Each front suspension arm of a tracked robot has two side plates, 86 mm apart inside, that hold a road wheel and a smaller roller between them. Design the side plate, one pattern for both sides of the arm.

Positions are from the pivot, to the rear and down, in mm:

- pivot tube, 30 outside diameter: 0, 0;
- road wheel axle, M10 end bolts: 76, 114;
- roller axle, M10 end bolts: -12, 53;
- spring seat, a bar 40 long and 10 thick: top centre at 92, 42.

A fixed rubber buffer of 25 diameter passes through the plate nearer the hull. It stands 70 from the pivot, 40 degrees below the rearward level, and must stop the arm 5 degrees down and 15 degrees up. Keep 1.5 clear at its flanks. A pad 12 thick with the same slot is welded on that plate's hull side, about 30 above the passing lugs, so that the buffer bears on 16 of its length.

The spring presses with up to 2,300 N, shared by two plates. Belt lugs pass 10 mm outside the plate's inner face. Mud and rain are constant. 120 a year.

All the interfaces lie in one plane, so a flat laser-cut plate does the whole job. I choose 4 mm 6061-T6, which welds to the tube and the spring bar. It leaves 6 mm to the passing lugs.

The outline is a taut line round four circles, one at each load point: 21.5 mm radius at the pivot, 20 at the spring seat, 22 at the wheel and 15 at the roller. This joins the loads directly and has no inner corners. The pivot hole is 30.2 mm for the tube, and the axle holes are 10.5 mm.

The stop is a curved slot on the 70 mm radius, 28 mm wide, so the buffer has 1.5 mm at each flank and meets only the ends. Those ends set the 5 and 15 degree limits. The plate's 4 mm edge alone would cut into the buffer, so the welded pad must share the stop's load. The plate away from the hull doesn't need the slot, but with it one blank serves both sides.

The part in build123d (millimetres):

```python
"""Short cheek. Carries the first road wheel and the approach roller. The pivot is the origin; x runs to the rear and z up, so the brief's depths are negative here"""

import math
from build123d import *

SHORT_WHEEL = (76, -114)
APPROACH = (-12, -53)
SHORT_SEAT = (92, -42)
SHORT_SWING = (-5, 15)
STOP_R = 70
SHORT_STOP = -40
BUFFER_D = 25
BUFFER_PLAY = 1.5
CHEEK_T = 4


def plus(a, b):
    return (a[0] + b[0], a[1] + b[1])


def polar(r, angle):
    return (r * math.cos(math.radians(angle)), r * math.sin(math.radians(angle)))


def taut(circles, grow=0):
    """The line of a band round circles (x, y, r), which are listed clockwise."""
    rings = [(Vector(x, y), r + grow) for x, y, r in circles]
    runs = list(zip(rings, rings[1:] + rings[:1]))
    outs = [(b - a).normalized().rotate(Axis.Z, math.degrees(math.acos((ra - rb) / (b - a).length))) for (a, ra), (b, rb) in runs]
    edges = []
    for ((a, ra), (b, rb)), before, after in zip(runs, outs[-1:] + outs, outs):
        turn = math.degrees(math.atan2(before.Y, before.X) - math.atan2(after.Y, after.X)) % 360
        edges.append(Edge.make_three_point_arc(a + before * ra, a + before.rotate(Axis.Z, -turn / 2) * ra, a + after * ra))
        edges.append(Edge.make_line(a + after * ra, b + after * rb))
    return Wire(edges)


def wrap(circles, grow=0):
    face = Face(taut(circles, grow))
    return face if face.normal_at().Z > 0 else -face


def stop_slot(stop, swing, wall=0):
    """The slot for the stop buffer: it meets one end with the wheel down, and the other with the wheel up."""
    spare = math.degrees((BUFFER_PLAY - 0.05) / STOP_R)
    down, up = stop - swing[0] - spare, stop - swing[1] + spare
    with BuildSketch() as slot:
        SlotArc(Edge.make_three_point_arc(*(polar(STOP_R, angle) for angle in (down, (down + up) / 2, up))), BUFFER_D + 2 * (BUFFER_PLAY + wall))
    return slot.sketch


outline = [(0, 0, 21.5), (*plus(SHORT_SEAT, (8, -4)), 20), (*SHORT_WHEEL, 22), (*APPROACH, 15)]
axles = [SHORT_WHEEL, APPROACH]
stop = SHORT_STOP
swing = SHORT_SWING

with BuildPart() as cheek:
    with BuildSketch(Plane.XZ):
        add(wrap(outline))
        Circle(15.1, mode=Mode.SUBTRACT)
        with Locations(*axles):
            Circle(5.25, mode=Mode.SUBTRACT)
        add(stop_slot(stop, swing), mode=Mode.SUBTRACT)
    extrude(amount=CHEEK_T / 2, both=True)

result = cheek.part
```
